- Two of these join the side cheeks of a lift carriage, one in front and one behind, and keep them square.
- Datum: middle of the carriage's lower edge; x across, z up.
- Cheeks: 20 mm thick, centred on x = ±98. Their edges have M6 threads, 14 deep, at z = 18 and 90.
- The carriage's deck begins at z = 109.
- A cable bundle, 25 mm high and 13 wide, enters level at z = 13, near x = -18, on a slant toward the middle.
- A cable bracket bears on the front one from x = -18 to 24 and z = 40 to 76, with M4 screws at (0, 58) and (16, 58).
- Behind the carriage 12 mm are free, measured from the cheeks' edges; a fixed bracket stands there.
- Each cheek is pushed at z = 30.5 and pulled at z = 108.5 with up to 3.8 kN.
- 80 a year.

The cheeks need a plate that is stiff in its own plane and thinner than the 12 mm gap behind. I mill it from 10 mm aluminium 6061-T6, 216 mm wide to the cheeks' outer faces. At 108.5 mm high it stays 0.5 mm under the deck, so it can't lift the deck off its seat.

Four M6 screws sit in counterbores 6.5 mm deep; no head stands toward the fixed bracket. If the webs alone took a cheek's moment, 3.8 kN x 78 mm = 296 N m, each screw would carry 296 / 2 / 0.072 = 2.1 kN. That exceeds the friction under one head, so the cheeks' joint with the deck has to take its share.

A notch 100 mm wide and 34 high, open at the bottom, lets the harness in with room to bend. Its upper corners have a 12 mm radius for the cutter. Two M4 threads hold the cable bracket, 6 mm clear of the notch. Both webs have them, so front and rear are one part.

The part in build123d (millimetres):

```python
"""Carriage web, drawn lying on its inner face: y is the brief's z, and z runs outward from the cheeks' edges."""

from functools import cache
from build123d import *

CLEARANCE = {2: 2.4, 3: 3.4, 4: 4.5, 5: 5.5, 6: 6.6, 8: 9, 10: 11}
COUNTERBORE = {4: (8, 4.5), 5: (9.5, 5.5), 6: (11, 6.5), 8: (14, 8.5), 10: (17.5, 10.5)}
STROKE = 400
BASE_T = 20
FLOOR_Z = 2 * BASE_T
COLUMN_H = 557
FRAME_X, FRAME_T = 145, 16
OVERTRAVEL = 9
CHAIN_OUTSIDE = (23, 49)
CHAIN_R = 48
CHAIN_SCREW_DROP = 10
MOVING_END_Z = 117
FIXED_END_X = CHAIN_OUTSIDE[0] / 2 + FRAME_T / 2 - FRAME_X
MOVING_END_X = FIXED_END_X + 2 * CHAIN_R
HARNESS_SCREW_OFFSETS = (18, 34)
RAIL_SEAT = 2
RAIL_X = FRAME_X - FRAME_T / 2 + RAIL_SEAT
GUIDE_H = 33
CARRIAGE_Z, CARRIAGE_H = FLOOR_Z + OVERTRAVEL, COLUMN_H - STROKE - 2 * OVERTRAVEL
BLOCK_SEAT = 2
CHEEK_X = RAIL_X - GUIDE_H + BLOCK_SEAT
CHEEK_T = 20
DECK_T = 30
WEB_T, WEB_H, WEB_NOTCH, WEB_SCREW_Z = 10, CARRIAGE_H - DECK_T - 0.5, (-50, 50, -20, 34), (18, 90)


def above(z, points, frame=Pos()):
    """Places on a face that looks up."""
    return [frame * Pos(x, y, z) for x, y in points]


def half_section(points, lead_in=0):
    """The outline (radius, height), listed anticlockwise, on the XZ plane, with its outside corners chamfered."""
    corners = []
    for a, b, c in zip([points[-1], *points], points, [*points[1:], points[0]]):
        into, out = Vector(b) - Vector(a), Vector(c) - Vector(b)
        size = min(lead_in, into.length / 3, out.length / 3)
        if size and b[0] and into.normalized().cross(out.normalized()).Z > 0.99:
            corners += [Vector(b) - into.normalized() * size, Vector(b) + out.normalized() * size]
        else:
            corners.append(Vector(b))
    return Plane.XZ * Face(Wire.make_polygon(corners))


def holes(places, *steps):
    """Cuts a hole at each place; steps are its (diameter, depth) corners from the mouth down."""
    wall = [(d / 2, -depth) for d, depth in steps]
    outline = [(0, 0), *wall] + ([(0, wall[-1][1])] if wall[-1][0] else [])
    with Locations(*places):
        add(Solid.revolve(half_section(outline), 360, Axis.Z), mode=Mode.SUBTRACT)


def drilled(places, d, depth):
    holes(places, (d, 0), (d, depth))


def counterbored(places, d, through, sink=None):
    wide, sink = COUNTERBORE[d][0], sink or COUNTERBORE[d][1]
    holes(places, (wide, 0), (wide, sink), (CLEARANCE[d], sink), (CLEARANCE[d], through))


def box_outline(x0, x1, y0, y1, radius=0, clip=0):
    with BuildSketch() as outline:
        with Locations(((x0 + x1) / 2, (y0 + y1) / 2)):
            Rectangle(x1 - x0, y1 - y0)
        if radius:
            fillet(outline.vertices(), radius)
        if clip:
            chamfer(outline.vertices(), clip)
    return outline.sketch


def raise_from(z, outline, height):
    extrude(Pos(0, 0, z) * outline, height, dir=(0, 0, 1))


def cut_from(z, outline, height):
    extrude(Pos(0, 0, z) * outline, height, dir=(0, 0, 1), mode=Mode.SUBTRACT)


MOVING_HEEL_X = MOVING_END_X + CHAIN_OUTSIDE[0] / 2
MOVING_BRACKET_Z = MOVING_END_Z - CHAIN_SCREW_DROP
MOVING_BRACKET_SCREWS = [(MOVING_HEEL_X + x, MOVING_BRACKET_Z - CARRIAGE_Z) for x in HARNESS_SCREW_OFFSETS]
WEB_SCREWS = [(side * (CHEEK_X - CHEEK_T / 2), z) for side in (1, -1) for z in WEB_SCREW_Z]


@cache
def make_carriage_web():
    with BuildPart() as part:
        raise_from(0, box_outline(-CHEEK_X, CHEEK_X, 0, WEB_H), WEB_T)
        cut_from(0, box_outline(*WEB_NOTCH, radius=12), WEB_T)
        counterbored(above(WEB_T, WEB_SCREWS), 6, WEB_T)
        drilled(above(WEB_T, MOVING_BRACKET_SCREWS), 4, WEB_T)
    return part.part


result = make_carriage_web()
```
